When the owner lifts the dust bin out of the robot, the dust must not fall back through the inlet. Please design the valve that prevents this.

The inlet is a short upright chimney inside the bin. At the top its opening is 55.2 x 8.2 mm, with a flat rim 1.8 mm wide. Take the opening's centre as datum, y toward the tail. Three pegs, 2.4 mm thick, rise from the rim's level at y = -7.6 and x = -20, 0 and 20. A strip, 48 x 5 mm, is fixed over them and clamps whatever lies beneath. The bin's front wall is at y = -13.8.

The valve opens upward by itself when the fan runs. The fan can pull more than 1,000 Pa, but every pascal spent here is lost at the floor. It shuts when the fan stops. It lives in dust, gets rinsed with the bin and works several times a week for years. We need 100,000 a year.

A hinge with a pin would jam with dust, so the flap is its own hinge: a flat piece of silicone, clamped along one side. Silicone stays supple, forgets a bend and doesn't mind water.

At 0.5 mm thick it bends by about 30° at 100 Pa, by estimate still to be tested, a small part of what the fan can pull. When the fan stops, it springs back flat.

It measures 60 × 16.5 mm. That covers the opening with 2.4 mm to spare at each end and about 2 mm at the free edge, so it lies on the rim and can't be drawn down into the chimney. About 11 mm swings free behind the clamping strip.

Three 2.4 mm holes fit the pegs closely and keep the flap square while the strip goes on. A flat outline with round holes needs no mould; a die cuts it from sheet in one stroke.

The model, in CadQuery:

```python
"""Inlet flap. The origin is the middle of the bin: the opening's centre lies at y = -35, and its rim at z = 0."""

import cadquery as cq

MOUTH_Y = -19
BIN_Y = 16
FLAP = (60, 16.5)
FLAP_PEGS = [(x, MOUTH_Y - BIN_Y - 7.6) for x in (-20, 0, 20)]
FLAP_T = 0.5
FLAP_PEG = 2.4

FLAP_Y = MOUTH_Y - BIN_Y - 2.2

result = (
    cq.Workplane("XY")
    .center(0, FLAP_Y)
    .rect(*FLAP)
    .extrude(FLAP_T)
    .edges("|Z")
    .fillet(3)
    .faces(">Z")
    .workplane(origin=(0, 0, 0))
    .pushPoints(FLAP_PEGS)
    .hole(FLAP_PEG)
)
```
